Design the hollow link between a handling robot's roll joint and its wrist, 1,500 a year, as light as its loads allow. Measured from its root face, the neighbours are: at 0, a 154 mm collar with a 105.9 mm spigot 4 mm high, twelve M8 threads on a 136 mm circle and an 8 mm pin 68 mm off axis, 10 mm proud; at 520 mm, a 108 mm flange with an 80 mm spigot 5 mm high, four M4 heads 4 mm above that on a 70 mm circle, twelve M6 threads in four threes on a 96 mm circle and a 6 mm pin 48 mm off axis, 8 mm proud; inside, a 38 mm tube and a 45 mm nut, both turning; on one flank, hose guides with M5 screws 64 mm apart, centred at 148 and 358 mm, and a tab with two at 396 and 412 mm; on the same flank, at 12 mm, a 6 mm pin of the gauge that sets the roll joint's zero, which enters the root flange's rim. Bending is 640 N·m at the root and 280 at the tip, five times that in an emergency stop; torsion peaks at 660 N·m, and a 200 mm gap must be passed.

Low weight and a closed, stiff section call for a tube. I sand cast it in A356 round one core, have it brought to T6, and machine only the ends, pads and holes.

The wall is about 8 mm at mid-length and grows past 11 mm toward the root, so that end feeds the casting. Both neighbours have threads, so the screw heads must sit behind my flanges. The root flange is 24 mm thick. At the tip the tube necks from about 112 to 80 mm, which makes room for heads on the 96 mm circle behind a 14 mm flange. Four ribs cross the neck in the spaces between the threes.

The neck is the weakest section: 79 mm outside and 65 mm inside give a section modulus of about 26,200 mm³. At 300 N·m that is 11 MPa, or about 57 MPa in an emergency stop, without counting the ribs. Small pockets in the tip clear the four M4 heads.

CAD program (CadQuery, mm):

```python
"""Forearm. x runs along its axis toward the wrist: the root face, the brief's 0, lies at x = 332."""

import math
import cadquery as cq

CENTRE = (0, 0)
PITCH = {5: 0.8}
CLEAR = {6: 6.6, 8: 9}
DRAFT = math.tan(math.radians(1.5))
LEAD = 0.5  # lead-in chamfer
LAND_STOCK, DISC_WIDTH = 2, 4  # on the seats of screw heads


def sin(degrees):
    return math.sin(math.radians(degrees))


def cos(degrees):
    return math.cos(math.radians(degrees))


def polar(radius, angle, centre=CENTRE):
    return centre[0] + radius * cos(angle), centre[1] + radius * sin(angle)


def ring(diameter, count, centre=CENTRE, start=None):
    """A bolt circle; without a start it straddles the first axis."""
    start = 180 / count if start is None else start
    return [polar(diameter / 2, start + 360 * k / count, centre) for k in range(count)]


def threes(diameter, count, centre=CENTRE):
    """A bolt circle on which every fourth place is left free."""
    return [spot for k, spot in enumerate(ring(diameter, count * 4 // 3, centre, 0)) if k % 4]


def revolved(points):
    """A cutter from its (radius, z) outline, with its mouth at z = 0."""
    return cq.Workplane("XZ").polyline(points).close().revolve(360, (0, 0, 0), (0, 1, 0)).val()


def bored(d, depth):
    return revolved([(0, -depth), (d / 2, -depth), (d / 2, -LEAD), (d / 2 + LEAD, 0), (0, 0)])


def drilled(d, depth, drill, spare):
    """A blind hole; spare: how much deeper the drill goes."""
    points = [(0, -depth - spare - 0.3 * drill)]
    if spare:
        points += [(drill / 2, -depth - spare), (drill / 2, -depth)]
    return revolved(points + [(d / 2, -depth), (d / 2, 0), (0, 0)])


def reamed(d, depth, spare=2):
    return drilled(d, depth, round(d - 0.2, 1), spare)


def tapped(d, depth):
    return drilled(d, depth, round(d - PITCH[d], 1), 3 * PITCH[d])


def zero_hole():
    """An axis is at zero when the mastering gauge's two pins enter these holes in both of its links"""
    return reamed(6, 10, 0)


def machine(body, plane, spots, cutter):
    """Cuts the same hole at each spot of a face."""
    return body.copyWorkplane(cq.Workplane(plane)).pushPoints(spots).cutEach(lambda loc: cutter.moved(loc), True)


def facing_y(x, y, z):
    return cq.Plane(origin=(x, y, z), xDir=(1, 0, 0), normal=(0, 1, 0))


BRIDGE_SPAN = 64  # between the two M5 screws of a tie bridge
FOREARM_START, FOREARM_END = 332, 852
COLLAR_D, ROOT_FLANGE, WRIST_FLANGE_D, TIP_FLANGE = 154, 24, 108, 14
ROOT_PILOT, TIP_PILOT, TIP_RECESS = 106, 80, 5.5
FOREARM_TUBE = [(59, FOREARM_START + ROOT_FLANGE + LAND_STOCK), (57, 450), (55.5, 580), (56, 725)]  # radius, x
FOREARM_NECK = [(56, 725), (55, 742), (51, 762), (44.5, 783), (40.5, 804), (40, FOREARM_END - TIP_FLANGE - LAND_STOCK)]
FOREARM_ROOM = [(95, FOREARM_START - 6), (95, 725), (93, 742), (85, 762), (66, 800), (62, FOREARM_END + 6)]  # the wall grows toward the root, which feeds it
WRIST_CIRCLE = 96  # the ribs stand between the threes
# x, y, z of the pad's centre, distance between its screws, depth of thread
HOSE_PADS = [(480, 60, -30, BRIDGE_SPAN, 12), (690, 62, -22, BRIDGE_SPAN, 12)]
TAB_PAD = (736, 60, 28, 16, 8)
ROOT_FACE = cq.Plane(origin=(FOREARM_START, 0, 0), xDir=(0, 1, 0), normal=(-1, 0, 0))
TIP_FACE = cq.Plane(origin=(FOREARM_END, 0, 0), xDir=(0, 1, 0), normal=(1, 0, 0))
RECESS_FACE = cq.Plane(origin=(FOREARM_END - TIP_RECESS, 0, 0), xDir=(0, 1, 0), normal=(1, 0, 0))


def rib_section(top):
    return (
        cq.Sketch()
        .polygon([(-7, 37), (7, 37), (4, top), (-4, top), (-7, 37)])
        .vertices(">Y")
        .fillet(3)
    )


def forearm_body():
    root, tip = FOREARM_TUBE[0], FOREARM_NECK[-1]
    casting = (
        cq.Workplane(cq.Plane(origin=(0, 0, 0), xDir=(0, 1, -1), normal=(0, -1, -1)))
        .moveTo(0, FOREARM_START)
        .lineTo(COLLAR_D / 2, FOREARM_START)
        .lineTo(COLLAR_D / 2, FOREARM_START + ROOT_FLANGE)
        .lineTo(60, FOREARM_START + ROOT_FLANGE)
        .lineTo(60, root[1])
        .lineTo(*root)
        .spline(FOREARM_TUBE[1:], includeCurrent=True)
        .spline(FOREARM_NECK[1:], includeCurrent=True)
        .lineTo(WRIST_FLANGE_D / 2, tip[1])
        .lineTo(WRIST_FLANGE_D / 2, FOREARM_END)
        .lineTo(0, FOREARM_END)
        .close()
        .revolve(360, (0, 0, 0), (0, 1, 0))
    )
    # ribs across the neck
    rib = (
        cq.Workplane("YZ", origin=(736, 0, 0))
        .placeSketch(rib_section(55), rib_section(53).moved(cq.Location(cq.Vector(0, 0, tip[1] + 1 - 736))))
        .loft()
    )
    for turn in range(0, 360, 90):
        casting = casting.union(rib.rotate((0, 0, 0), (1, 0, 0), turn))
    # drafted pads under the screws
    for x, y, z, span, _ in (*HOSE_PADS, TAB_PAD):
        height = y - 30
        width = 2 * (11 - height * DRAFT)
        pad = (
            cq.Workplane(facing_y(x, 30, z))
            .slot2D(span + 22, 22)
            .workplane(offset=height)
            .slot2D(span + width, width)
            .loft(ruled=True)
        )
        casting = casting.union(pad)
    return casting


def forearm_rooms():
    return (
        cq.Workplane("XY")
        .polyline([(FOREARM_START - 6, 0), *((x, d / 2) for d, x in FOREARM_ROOM), (FOREARM_END + 6, 0)])
        .close()
        .revolve(360, (0, 0, 0), (1, 0, 0))
    )


def wrist_land(radius, d, start, end):
    """A land behind the wrist flange, from this radius outward, left by a disc cutter of diameter d."""
    middle, outer = radius + d / 2, radius + d
    return (
        cq.Workplane("YZ", origin=(FOREARM_END - TIP_FLANGE, 0, 0))
        .moveTo(*polar(radius, start))
        .threePointArc(polar(radius, (start + end) / 2), polar(radius, end))
        .threePointArc(polar(d / 2, end + 90, polar(middle, end)), polar(outer, end))
        .threePointArc(polar(outer, (start + end) / 2), polar(outer, start))
        .threePointArc(polar(d / 2, start - 90, polar(middle, start)), polar(radius, start))
        .close()
        .extrude(-DISC_WIDTH)
    )


forearm = forearm_body().cut(forearm_rooms())

land = wrist_land(41.5, 40, 25, 65)
for rib in range(0, 360, 90):
    forearm = forearm.cut(land.rotate((0, 0, 0), (1, 0, 0), rib))

# root face
forearm = machine(forearm, ROOT_FACE, [CENTRE], bored(ROOT_PILOT, 5))
forearm = forearm.copyWorkplane(cq.Workplane(ROOT_FACE)).pushPoints(ring(136, 12)).hole(CLEAR[8], ROOT_FLANGE + 1)
forearm = machine(forearm, ROOT_FACE, [(-68, 0)], reamed(8, 11))

# wrist face
forearm = machine(forearm, TIP_FACE, [CENTRE], bored(TIP_PILOT, TIP_RECESS))
# the heads of the cartridge's bolts stand in pockets of the forearm
forearm = forearm.copyWorkplane(cq.Workplane(RECESS_FACE)).pushPoints(ring(70, 4, start=0)).hole(9.5, 4)
forearm = forearm.copyWorkplane(cq.Workplane(TIP_FACE)).pushPoints(threes(WRIST_CIRCLE, 12)).hole(CLEAR[6], TIP_FLANGE + 1)
forearm = machine(forearm, TIP_FACE, [(-WRIST_CIRCLE / 2, 0)], reamed(6, 9))

# pads and collar
for x, y, z, span, depth in (*HOSE_PADS, TAB_PAD):
    forearm = machine(forearm, facing_y(x, y, z), [(-span / 2, 0), (span / 2, 0)], tapped(5, depth))
forearm = machine(forearm, facing_y(FOREARM_START + ROOT_FLANGE / 2, COLLAR_D / 2, 0), [CENTRE], zero_hole())

result = forearm
```
